- Closes the open side of a small camera body that hangs under a drone, and comes off to reach the camera.
- The opening is 80 × 66 mm outside, with 14 mm corners and 2 mm walls. Datum: its centre.
- Four bosses, flush with the rim, take 2.2 × 6.5 mm tapping screws at (±32, ±25). They are 8 mm across and 10 mm deep.
- Inside, the camera module stops 3 mm short of the rim and reaches 18 mm above and below centre. Its foot, which begins 14 mm inside the rim, goes down to the lower wall.
- Nothing stands outside this face.
- Smoke, ash, dew and vibration; no load from the mount.
- 150 needed yearly.

A plain lid would do: 2.2 mm screws in 2.7 mm holes let it shift by only 0.25 mm and turn by about 0.35°. Two lips keep it from dropping or turning far while the screws are started: each 40 mm long and 1.7 mm thick, with 0.3 mm to the long walls. That is looser than the screws, so the lips do not make the cover sit any straighter once these are in. They enter only 2 mm, so they stay short of the module's depth, and they run well above and below its body; its foot begins 12 mm behind them.

The plate is 2 mm thick and repeats the body's outline. A 6.5 mm screw then has 4.5 mm in the boss. The holes are 2.7 mm. The outer edge is rounded by 1.5 mm, and a panel of 52 × 32 mm stands 1.5 mm proud in the middle.

It is sintered in PA12: the lips and rounded edge come with the shape, and no mould is needed for so few.

The part in CadQuery (millimetres):

```python
"""Camera cover. The centre of the body's opening is at (0, -38, 0); outside is toward -y, and z is up."""

import cadquery as cq


def four(u, v):
    return [(u, v), (-u, v), (-u, -v), (u, -v)]


TILT_Y = 40
CAMERA_L = 80
CAMERA_H = 66
CAMERA_WALL = 2
CAMERA_SCREWS = four(32, 25)

inside = cq.Workplane("XZ", origin=(0, CAMERA_WALL - TILT_Y, 0))
outside = cq.Workplane("XZ", origin=(0, -TILT_Y, 0))

part = (
    inside.rect(CAMERA_L, CAMERA_H)
    .extrude(CAMERA_WALL)
    .edges("|Y")
    .fillet(14)
    .faces("<Y")
    .edges()
    .fillet(1.5)
)

part = part.union(outside.rect(52, 32).extrude(1.5).edges("|Y").fillet(6))

# lips that steady the cover while its screws are started
lip_outer = CAMERA_H / 2 - CAMERA_WALL - 0.3
lip_inner = CAMERA_H / 2 - 4
lip_z = (lip_outer + lip_inner) / 2
part = part.union(
    inside.pushPoints([(0, lip_z), (0, -lip_z)])
    .rect(40, lip_outer - lip_inner)
    .extrude(-2)
)

part = part.cut(inside.pushPoints(CAMERA_SCREWS).circle(2.7 / 2).extrude(CAMERA_WALL))

result = part
```
